- Carries a mower's blade disc and turns it at 4000 rpm, either way, with 0.11 N m at most.
- Heights are from the disc's upper face.
- Disc: 4 mm thick, 12 mm bore countersunk to 16 mm on top, three M4 screws from below on a 28 mm circle. It must not go on upside down.
- Two bearings, 15 x 32 x 9, at 9.9 to 18.9 and 23.9 to 32.9 mm, with a spacer between their inner rings (20.4 mm outside).
- The motor's shaft comes from above: a 5 mm hexagon from 36.9 down to 29.9 mm. It may carry torque only.
- A fixed skirt of 43 mm bore surrounds the hub from 2.4 to 9 mm, and should keep clippings out.
- A lost blade leaves 40 N turning.
- 100 a year.

The motor may feel no side load, so the hub has its own 15 mm journal in both bearings, and the 5.1 mm hexagon socket is 0.1 mm loose. A neck of 19 mm supports the lower inner ring, and a groove for a circlip above the upper one closes the stack.

The 42 x 8 mm flange gives the disc a broad seat and full threads for three M4 screws. It leaves 0.5 mm inside the skirt and 1 mm under its roof, a narrow bent path that keeps most clippings from the bearing.

The pilot is 3.5 mm long with a cone at its root. The cone fits only the countersunk side of the disc, so a disc put on upside down won't seat.

With so little torque, 6061 aluminium is strong enough. Journal and socket are turned in one chucking so that they run true; the hexagon is then broached and the hub anodised with its journal masked, since 10 µm of oxide would add about 10 µm to the diameter, and k5 allows a spread of only 8.

CAD program (build123d, mm):

```python
"""Cutter hub. The disc's upper face, from which the brief counts heights, is at z = 5.6."""

import math
from build123d import *

B6002 = (15, 32, 9, 20.4)
SEAT_OVER = 0.01  # k5 on a shaft
CUTTER_SHAFT = (6, 5, 12.5, 6.5)
HEX_PLAY, CHIP_ROOM = 0.1, 4  # the sockets are loose, so that only torque reaches the motors
CLIP_15 = (14.3, 1, 1.1)
BLADES = 3
CUT_DISC_T = 4
CUT_DISC_Z = 1.6
KEY_PCD = 28
CUT_PILOT, PILOT_L, PILOT_CONE = 12, 3.5, 16  # the cone at the pilot's root fits the disc's countersunk side only
HUB_Z, HUB_FLANGE = CUT_DISC_Z + CUT_DISC_T, (42, 8)
BELL_BEARING_ZS = (15.5, 29.5)
CUT_MOTOR_Z = 48
BELL_SHOULDER = BELL_BEARING_ZS[1] + B6002[2]
HUB_TOP = CUT_MOTOR_Z - CUTTER_SHAFT[2] + CUTTER_SHAFT[3]


def level(z):
    return Plane.XY.offset(z)


def chamfered(corners):
    """A turned section from (diameter, z) or (diameter, z, chamfer) corners, as (radius, z) points."""
    points, found = [Vector(c[0] / 2, c[1]) for c in corners], []
    for k, here in enumerate(points):
        cuts = [(points[k - 1] - here).normalized() * corners[k][2], (points[(k + 1) % len(points)] - here).normalized() * corners[k][2]] if len(corners[k]) > 2 else [Vector()]
        found += [(round((here + cut).X, 4), round((here + cut).Y, 4)) for cut in cuts]
    return found


def section(corners):
    """The face that revolves about z into a turned piece."""
    return Plane.XZ * Face(Wire.make_polygon(chamfered(corners)))


def drill_point(d):
    return d / 2 / math.tan(math.radians(59))


def round_about(pcd, count, start=0):
    """Points on a bolt circle."""
    return [(pcd / 2 * math.cos(math.radians(start + 360 * k / count)), pcd / 2 * math.sin(math.radians(start + 360 * k / count))) for k in range(count)]


def socket_sizes(shaft):
    """For a motor's hexagon: across the flats, the depth broached, the drill and its depth, and the mouth's lead-in."""
    flats, deep = shaft[1] + HEX_PLAY, shaft[3] + 0.5
    return flats, deep, flats + 0.1, deep + CHIP_ROOM, 0.6


def hex_socket(flats, top, depth):
    return Solid.extrude(level(top) * Face(Wire.make_polygon(round_about(flats / math.cos(math.pi / 6), 6))), (0, 0, -depth))


HUB_SEAT, HUB_SOCKET, PILOT_ROOT = B6002[0] + SEAT_OVER, socket_sizes(CUTTER_SHAFT), (PILOT_CONE - CUT_PILOT) / 2 - 0.2
CUTTER_HUB = [(0, HUB_Z - PILOT_L), (CUT_PILOT - 0.05, HUB_Z - PILOT_L, 0.5), (CUT_PILOT - 0.05, HUB_Z, PILOT_ROOT), (HUB_FLANGE[0], HUB_Z, 0.3), (HUB_FLANGE[0], HUB_Z + HUB_FLANGE[1], 0.3), (19, HUB_Z + HUB_FLANGE[1]),
              (19, BELL_BEARING_ZS[0], 0.3), (HUB_SEAT, BELL_BEARING_ZS[0]), (HUB_SEAT, BELL_SHOULDER), (CLIP_15[0], BELL_SHOULDER), (CLIP_15[0], BELL_SHOULDER + CLIP_15[2]), (B6002[0] - 0.1, BELL_SHOULDER + CLIP_15[2]),
              (B6002[0] - 0.1, HUB_TOP, 0.6), (HUB_SOCKET[2], HUB_TOP, HUB_SOCKET[4]), (HUB_SOCKET[2], HUB_TOP - HUB_SOCKET[3]), (0, HUB_TOP - HUB_SOCKET[3] - drill_point(HUB_SOCKET[2]))]

with BuildPart() as hub:
    revolve(section(CUTTER_HUB))
    with Locations(level(HUB_Z + HUB_FLANGE[1])), PolarLocations(KEY_PCD / 2, BLADES, 60):
        Hole(2, HUB_FLANGE[1])
    add(hex_socket(HUB_SOCKET[0], HUB_TOP, HUB_SOCKET[1]), mode=Mode.SUBTRACT)

result = hub.part
```
